The load-bearing core of a walking toy's right leg hangs on the body, is rocked by a crank and carries the foot. Datum: the hip axis; x rearward, y up, z outward.

- Hip post: ABS, free from z −3.2 to 5.2. Its root is flared to 11 across and ends at z −2.4; from there the post tapers outward from 9.4 to 9.2. A screw in its end keeps the hub on, with a washer head 12 across at z 5.2.
- Crank pin: acetal, 5.4 across at z −1 and 5.3 at z 3, turning on a 6 mm radius about (0, −34.55), 1 turn/s, up to 45 N at mid-swing. It must rock the leg ±10°.
- Ankle post: ABS, at (0, −100), free from z −7.2 to 3.2, tapering inward from 5.5 to 5.2 across.
- Thigh shells grip the frame between z −1 and 3 by 5.5 mm bosses at (32, 14), (37, −12) and (13, −14).
- A brake rod on the crank pin runs downward at z 3.4 to 6. Its eye is 8.7 wide, and it bows rearward from about y −69.
- Side load: 11 N at the floor, 142 below the hip.
- No lubrication in service, household dust.
- 100,000 a year.

Two plain bearings and a sliding slot in one piece point to acetal, which runs dry on ABS. Against the crank pin it is acetal on acetal, whose wear and squeak are to be tested. It is injection-moulded and parts in its web.

The web is 4 mm thick and 15.6 mm wide, with a 5.7 mm slot for the crank pin. The slot is the web's weakest place, and there the side load gives 11 N × 107 mm = 1,180 N mm. The bare web would see about 45 MPa there. Two ribs, 10 mm high and drafted from 2.5 mm thick at the web to 2.3 mm at the top, bring it down to 6.5 MPa. Just under the hip hub, where they are lower, about 22 MPa remain. The ribs stand 10.4 mm apart, so the rod's eye passes between them, and the rear one ends at y −66, before the rod bows out.

The hip hub is 8 mm long and 14 mm across, and the ankle's bearing is 10 mm long, so that neither tilts much on its post. Flat arms reach back to the three 5.7 mm eyes for the shells.

The model, in build123d:

```python
"""Right leg frame. It is drawn with z outward and mirrored at the end, so that in the finished solid z runs inward."""

import math
from collections import namedtuple
from functools import cache
from build123d import *

DRAFT = 0.75  # ribs, bosses and bores
PLAY, CLOSE_PLAY = 0.3, 0.2  # on the diameter of a moulded pivot, and of those whose play adds up
LEAD_IN = 0.4  # the chamfer on pegs and posts, and the countersink of bores
Screw = namedtuple("Screw", "d length pilot clear boss well")
LARGE = Screw(2.6, 8, 2.05, 2.9, 5.4, 5.6)  # tapping screw 2.6 x 8
HIP_SCREW = Screw(3, 12, 2.4, 3.3, 9.4, 0)
LEG_THROW = 6
HIP, LEG_LONG, HIP_SWING = (-25, 141.5), 100, 10
CRANK_AT = (HIP[0], HIP[1] - LEG_THROW / math.sin(math.radians(HIP_SWING)))
LEG_SCREWS = [(32, 14), (37, -12), (13, -14)]
FRAME_Z, FRAME_HALF = (-1, 3), 7.8
HUB_D, HUB_LONG, ANKLE_HUB = 14, 8, 6  # the ankle's hub reaches that far inward
FRAME_RIB, RIB_TOP = 2.6, 13  # two ribs flank the crank's slot against side loads
FRAME_RIBS = {-1: [(-3, 5), (-20, RIB_TOP), (-70, RIB_TOP), (-94, 10), (-100, 4)], 1: [(-3, 5), (-20, RIB_TOP), (-50, RIB_TOP), (-66, 4)]}  # front and rear: y, top


def cos(degrees):
    return math.cos(math.radians(degrees))


def sin(degrees):
    return math.sin(math.radians(degrees))


def tan(degrees):
    return math.tan(math.radians(degrees))


def polar(radius, angle, centre=(0, 0)):
    return centre[0] + radius * cos(angle), centre[1] + radius * sin(angle)


def bearing(a, b):
    """The direction from a to b, in degrees."""
    return math.degrees(math.atan2(b[1] - a[1], b[0] - a[0]))


def cut(*tools):
    add(list(tools), mode=Mode.SUBTRACT)


def hand(side):
    """Turns the piece that is being built into its mirror image, for side -1."""
    if side < 0:
        mirror(about=Plane.XY, mode=Mode.REPLACE)


def rod(a, b, d, d_end=None):
    """A cylinder or cone from a to b."""
    a, way = Vector(a), Vector(b) - Vector(a)
    if d_end is None or abs(d_end - d) < 1e-6:
        return Solid.make_cylinder(d / 2, way.length, Plane(a, z_dir=way))
    return Solid.make_cone(d / 2, d_end / 2, way.length, Plane(a, z_dir=way))


def pin(at, z0, z1, d, grow=0):
    """A round feature along z, d across at z0. grow 1 or -1: it widens or narrows toward z1 by the draft."""
    return rod((*at, z0), (*at, z1), d, d + 2 * grow * tan(DRAFT) * abs(z1 - z0))


def countersink(at, z, d, way, lead=LEAD_IN):
    """The lead-in of a bore that runs that way along z from its mouth at z."""
    return rod((*at, z - 0.1 * way), (*at, z + (lead + 0.3) * way), d + 2 * lead + 0.2, d - 0.6)


def inset(points, by):
    """The polygon with each side moved inward."""
    turn = math.copysign(1, sum(a[0] * b[1] - a[1] * b[0] for a, b in zip(points, points[1:] + points[:1])))
    out = []
    for a, p, b in zip(points[-1:] + points[:-1], points, points[1:] + points[:1]):
        u, v = polar(1, bearing(a, p) + 90 * turn), polar(1, bearing(p, b) + 90 * turn)
        reach = by / (1 + u[0] * v[0] + u[1] * v[1])
        out.append((p[0] + (u[0] + v[0]) * reach, p[1] + (u[1] + v[1]) * reach, *p[2:]))
    return out


def outline(points, z=0.0):
    """A closed outline through corners (x, y) or (x, y, radius)."""
    edges, ends = [], []
    for a, p, b in zip(points[-1:] + points[:-1], points, points[1:] + points[:1]):
        corner = Vector(p[0], p[1], z)
        u, v = ((Vector(q[0], q[1], z) - corner).normalized() for q in (a, b))
        half, radius = u.get_angle(v) / 2, p[2] if len(p) > 2 else 0
        ends.append((corner + u * (radius / tan(half)), corner + (u + v).normalized() * (radius / sin(half) - radius), corner + v * (radius / tan(half))))
    for here, after in zip(ends, ends[1:] + ends[:1]):
        if (here[0] - here[2]).length > 1e-6:
            edges.append(Edge.make_three_point_arc(*here))
        edges.append(Edge.make_line(here[2], after[0]))
    return Wire(edges)


def prism(points, z0, z1, grow=0, draft=DRAFT):
    """The outline at z0, carried to z1. grow 1 or -1: it widens or narrows on the way by the draft."""
    if not grow:
        return Solid.extrude(Face(outline(points, z0)), (0, 0, z1 - z0))
    return Solid.make_loft([outline(points, z0), outline(inset(points, -grow * tan(draft) * abs(z1 - z0)), z1)], ruled=True)


def rect(x0, x1, y0, y1, radius=0):
    return [(x0, y0, radius), (x1, y0, radius), (x1, y1, radius), (x0, y1, radius)]


def block(x0, x1, y0, y1, z0, z1, grow=0, radius=0):
    return prism(rect(x0, x1, y0, y1, radius), z0, z1, grow)


def strip(path, width, round_ends=True):
    """The outline of a bar of that width along the path."""
    line = [polar(width / 2, bearing(path[1], path[0]), path[0]), *path[1:-1], polar(width / 2, bearing(path[-2], path[-1]), path[-1])] if round_ends else list(path)
    ways = [bearing(a, b) for a, b in zip(line, line[1:])]
    bends = [(b - a + 180) % 360 - 180 for a, b in zip(ways[:1] + ways, ways + ways[-1:])]
    sides = [[(*polar(width / 2 / cos(bend / 2), way + bend / 2 + 90 * s, p), 0.45 * width * (round_ends and k in (0, len(line) - 1))) for k, (p, way, bend) in enumerate(zip(line, ways[:1] + ways, bends))] for s in (-1, 1)]
    return sides[0] + sides[1][::-1]


@cache
def leg_frame():
    """Hip, crank slot and ankle in one channel, with an arm for the shells' screws."""
    (low, high), throw, ankle, hub = FRAME_Z, CRANK_AT[1] - HIP[1], (0, -LEG_LONG), (sum(FRAME_Z) - HUB_LONG) / 2
    web = [(-FRAME_HALF, 0), (-FRAME_HALF, -LEG_LONG - 3, 2.5), (0, -LEG_LONG - 5, 5), (5, -LEG_LONG - 2, 4), (5, 14 - LEG_LONG), (FRAME_HALF, FRAME_RIBS[1][-1][0] - 2), (FRAME_HALF, 0)]
    bars = [([(0, 0), LEG_SCREWS[0]], 9), (LEG_SCREWS[:2], 9.4), (LEG_SCREWS[1:], 9), ([LEG_SCREWS[2], (0, -17)], 9.2)]
    with BuildPart() as frame:
        add([prism(web, low, high), *(prism(strip(path, wide), low, high) for path, wide in bars)])
        for side, crest in FRAME_RIBS.items():
            rib = block(*sorted((side * (FRAME_HALF - 0.05), side * (FRAME_HALF - FRAME_RIB))), crest[-1][0], crest[0][0], high - 0.5, RIB_TOP + 1, -1)
            add(rib & prism([(5, 0), (5, crest[0][1]), *crest, (-LEG_LONG - 5, crest[-1][1]), (-LEG_LONG - 5, 0)], -20, 20).moved(Plane.YZ.location))
        add([pin((0, 0), hub, hub + HUB_LONG, HUB_D), pin(ankle, low + 0.5, low - ANKLE_HUB, 9.6, -1)])
        cut(pin((0, 0), hub - 1, 9, HIP_SCREW.boss + CLOSE_PLAY + 0.05, -1), countersink((0, 0), hub, HIP_SCREW.boss + CLOSE_PLAY, 1, 0.9))
        cut(pin(ankle, high + 1, low - ANKLE_HUB - 1, LARGE.boss + PLAY, -1), countersink(ankle, high, LARGE.boss + PLAY, -1), *(pin(at, -9, 9, LARGE.boss + PLAY) for at in LEG_SCREWS))
        cut(prism(strip([(0, throw + LEG_THROW + 0.5), (0, throw - LEG_THROW - 0.5)], LARGE.boss + PLAY), -9, 9))
    return frame.part


piece = leg_frame()
side = -1

with BuildPart() as copy:
    add(piece)
    hand(side)

result = copy.part
```
